The housing at the end of a robot's forearm holds the pitch axis, about which the gripper tilts, and encloses its bevel gears in grease. Taking the pitch axis and the gears' middle plane as datum, the forearm's Ø152 mm flange lies 185 mm behind, with eight M10 threads, a pair on each of four sides, 62 mm out from its middle and 36 mm apart, and with two Ø10 dowels on Ø124. A reducer with a Ø134 spigot and eight M8 screws on Ø150 bolts on 56 mm to one side. On the other side, a 55 x 80 x 13 bearing and its seal sit between 35 and 56 mm out. A Ø80 sleeve with a Ø100 collar comes in from the forearm, is held by six M4 screws on Ø90 and carries the bevel pinion; the wheel is Ø100. At one end of its tilt the gripper's head swings back under the housing's neck, to 70 mm from the pitch axis. The wrist axis sees 7.6 kN across and 1.03 kN m. Every gram here loads the whole arm. Yearly need: 300.

Two bores at right angles, closed against grease and as light as possible: that suits a T-shaped casting in A356-T6, sand cast round a T-shaped core.

The barrel is Ø132 over a Ø112 hollow, so the wheel turns with 6 mm round it. The neck is Ø104 outside and bored to Ø80 for the sleeve. Just ahead of its flange it carries 7.6 kN x 157 mm plus 1.03 kN m, together 2.2 kN m, at 31 MPa.

The gripper's head turns on the reducer and the opposite bearing together, and they bind unless they share one axis. Their seats are therefore bored in one set-up from the reducer's side, the bearing's seat against a 2 mm lip. The gears mesh well only if the neck's bore crosses that axis squarely, so it is held to a position of 0.04 mm from the reducer's seat. The sleeve's collar sits in a recess in the neck's face, where a shim under it can set the pinion.

Flats behind the flange give the M10 screws a square seat. A grease outlet is tapped into the barrel.

The model, in CadQuery:

```python
"""Wrist housing."""

import cadquery as cq
from math import atan2, cos, degrees, radians, sin

STOCK, LEAD_IN = 3, 0.5
PRESS = 0.02  # on a shaft's diameter
RING_GRIP = 0.03  # a housing for a pressed bearing ring, N7
PITCH = {3: 0.5, 4: 0.7, 5: 0.8, 6: 1, 8: 1.25, 10: 1.5, 12: 1.75, 16: 2, 20: 2.5}
CLEAR = {3: 3.4, 4: 4.5, 5: 5.5, 6: 6.6, 8: 9, 10: 11, 12: 13.5, 16: 17.5, 20: 24}
CENTRE = [(0, 0)]
WAYS = {"+X": (1, 0, 0), "-X": (-1, 0, 0), "+Y": (0, 1, 0), "-Y": (0, -1, 0), "+Z": (0, 0, 1), "-Z": (0, 0, -1)}


def facing(way, x=0, y=0, z=0):
    """The plane through a point that looks that way; its x is the piece's X, or Y on an end face."""
    return cq.Plane(origin=(x, y, z), xDir=WAYS["+Y" if "X" in way else "+X"], normal=WAYS[way])


def polar(radius, angle):
    return radius * cos(radians(angle)), radius * sin(radians(angle))


def circle_of(d, count, first=0):
    return [polar(d / 2, first + 360 * k / count) for k in range(count)]


def grid(xs, ys):
    return [(x, y) for x in xs for y in ys]


def both(*sizes):
    return [side * size for size in sizes for side in (-1, 1)]


def four_sides(out, along):
    return grid(both(out), along) + grid(along, both(out))


def mirrored(spots):
    """The pattern as the mating face sees it."""
    return [(x, -y) for x, y in spots]


WRIST_RV_FLANGE_T, WRIST_RV_GROOVE_D = 8, 134
WRIST_RV_CASE_HOLES = circle_of(150, 8, 22.5)
HEAD_BEARING_D = 80
DOWEL_D, DOWEL_L = 10, 30  # ISO 2338
CUFF_DOWELS = circle_of(124, 2, 45)
NECK_L, NECK_R, CUFF_D, CUFF_T = 185, 52, 152, 22
CUFF_FLAT, CUFF_BOLTS, FLAT_W = 53, four_sides(62, both(18)), 19.05
BARREL_D, BARREL_NEAR, BARREL_FAR, WRIST_FLANGE_D = 132, 58, -56, 172
NECK_FLAT, NECK_FLAT_W = [(-88, -57), (-44, -50.5, 8), (-33, -60)], 44  # cast under the neck, where the gripper's head comes at the end of its tilt
SLEEVE_COLLAR, SLEEVE_COLLAR_T, SLEEVE_NOSE, SLEEVE_BOLTS = 100, 4, 63, circle_of(90, 6)
SEAL_LEDGE = 34
BARREL_LIP = 2
BARREL_MOUTH = 74


def outline(points):
    """A sketch through corners (x, y), or (x, y, radius) where they are rounded."""
    sketch = cq.Sketch().polygon([p[:2] for p in [*points, points[0]]])
    for x, y, radius in (p for p in points if len(p) == 3):
        sketch = sketch.reset().vertices(cq.selectors.NearestToPointSelector((x, y, 0))).fillet(radius)
    return sketch.reset()


def spin(profile, plane):
    """Revolves corners (radius, height) about the plane's normal."""
    section = cq.Plane(origin=plane.origin, xDir=plane.xDir, normal=plane.yDir * -1)
    return cq.Workplane(section).placeSketch(outline(profile)).revolve(360, (0, 0, 0), (0, 1, 0))


def holes(plane, spots, d, depth):
    """Plain holes, into the plane, against its normal."""
    return cq.Workplane(plane).pushPoints(spots).circle(d / 2).extrude(-depth)


def tap_drill(d):
    return round(d - PITCH[d] + 0.01, 1)


def threads(plane, spots, d, depth):
    """Threads at their major diameter with the tap drill three pitches deeper."""
    return holes(plane, spots, d, depth).union(holes(plane, spots, tap_drill(d), depth + 3 * PITCH[d]))


def seat(plane, d, depth):
    """A bored seat with a lead-in."""
    return spin([(0, -depth), (d / 2, -depth), (d / 2, -LEAD_IN), (d / 2 + LEAD_IN, 0), (0, 0)], plane)


NECK_FACE = facing("-X", x=-NECK_L)
NECK_RECESS_DEPTH = SLEEVE_COLLAR_T + 6
NECK_MOUTH = facing("-X", x=-NECK_L + NECK_RECESS_DEPTH)
NECK_SEAT_D = 80  # for the sleeve that carries the bevel pinion
PITCH_FACE = facing("-Z", z=BARREL_FAR)
BARREL_FACE = facing("+Z", z=BARREL_NEAR)
AXIS_PLANE = facing("+Z")

# The casting's outside
barrel = spin([(0, BARREL_FAR - 6), (WRIST_FLANGE_D / 2, BARREL_FAR - 6), (WRIST_FLANGE_D / 2, BARREL_FAR + 24, 4), (BARREL_D / 2, BARREL_FAR + 32, 6),
               (BARREL_D / 2, BARREL_NEAR + 6, 10), (0, BARREL_NEAR + 6)], AXIS_PLANE)
neck = spin([(0, 6), (CUFF_D / 2, 6), (CUFF_D / 2, -CUFF_T - 2, 3), (NECK_R, -CUFF_T - 6, 6), (NECK_R, -94, 1.5), (NECK_R + 4, -95.5, 1.5), (NECK_R + 2, -NECK_L), (0, -NECK_L)], NECK_FACE)

# Rounds the corner where the neck meets the barrel
housing = barrel.union(neck).edges("not(%LINE or %CIRCLE)").fillet(3)
housing = housing.cut(cq.Workplane("XY").placeSketch(outline(NECK_FLAT)).extrude(NECK_FLAT_W / 2, both=True))

# The core
mouth = BARREL_MOUTH / 2 - STOCK
core = spin([(0, BARREL_FAR - 42), (56, BARREL_FAR - 40), (56, SEAL_LEDGE, 8), (mouth, SEAL_LEDGE), (mouth, BARREL_NEAR + 35), (0, BARREL_NEAR + 37)], AXIS_PLANE)
core = core.union(spin([(0, 42), (37, 40), (37, 39 - NECK_L), (0, 39 - NECK_L)], NECK_FACE))
housing = housing.cut(core)

# Takes the machining stock off the round faces
for face in (NECK_FACE, PITCH_FACE, BARREL_FACE):
    housing = housing.cut(cq.Workplane(face).circle((WRIST_FLANGE_D + 10) / 2).extrude(12))

housing = housing.cut(seat(NECK_FACE, NECK_SEAT_D, NECK_L - SLEEVE_NOSE + 2))
housing = housing.cut(seat(PITCH_FACE, WRIST_RV_GROOVE_D, WRIST_RV_FLANGE_T + 1))
# bored from inside, in line with the reducer's pilot
housing = housing.cut(seat(facing("-Z", z=SEAL_LEDGE), HEAD_BEARING_D - RING_GRIP, BARREL_NEAR - BARREL_LIP - SEAL_LEDGE))

# Four milled lands behind the flange, for its screw heads
housing = housing.cut(
    cq.Workplane(facing("+X", x=CUFF_T - NECK_L))
    .rect(4 * CUFF_FLAT, 4 * CUFF_FLAT)
    .rect(2 * CUFF_FLAT, 2 * CUFF_FLAT)
    .extrude(FLAT_W)
)

housing = housing.cut(holes(NECK_FACE, CUFF_BOLTS, CLEAR[10], CUFF_T))
housing = housing.cut(holes(NECK_FACE, CENTRE, SLEEVE_COLLAR + 1, NECK_RECESS_DEPTH))
housing = housing.cut(threads(NECK_MOUTH, SLEEVE_BOLTS, 4, 9))
housing = housing.cut(threads(PITCH_FACE, WRIST_RV_CASE_HOLES, 8, 17))
housing = housing.cut(holes(PITCH_FACE, [spot for spot in WRIST_RV_CASE_HOLES if spot[0] > -50], tap_drill(8), 32))
housing = housing.cut(threads(facing("+Y", y=BARREL_D / 2), [(0, -22)], 8, 12))  # the grease's outlet, beyond the bevel gears
housing = housing.cut(holes(BARREL_FACE, CENTRE, BARREL_MOUTH, BARREL_LIP))
housing = housing.cut(seat(NECK_MOUTH, NECK_SEAT_D, 1))

# The second dowel of a pair only clocks the piece
(x0, y0), (x1, y1) = mirrored(CUFF_DOWELS)
housing = housing.cut(holes(NECK_FACE, [(x0, y0)], DOWEL_D, DOWEL_L / 2 + 1))
housing = housing.cut(
    cq.Workplane(NECK_FACE)
    .pushPoints([(x1, y1)])
    .slot2D(DOWEL_D + 3, DOWEL_D + PRESS, degrees(atan2(y1 - y0, x1 - x0)))
    .extrude(-(DOWEL_L / 2 + 1))
)

result = housing
```
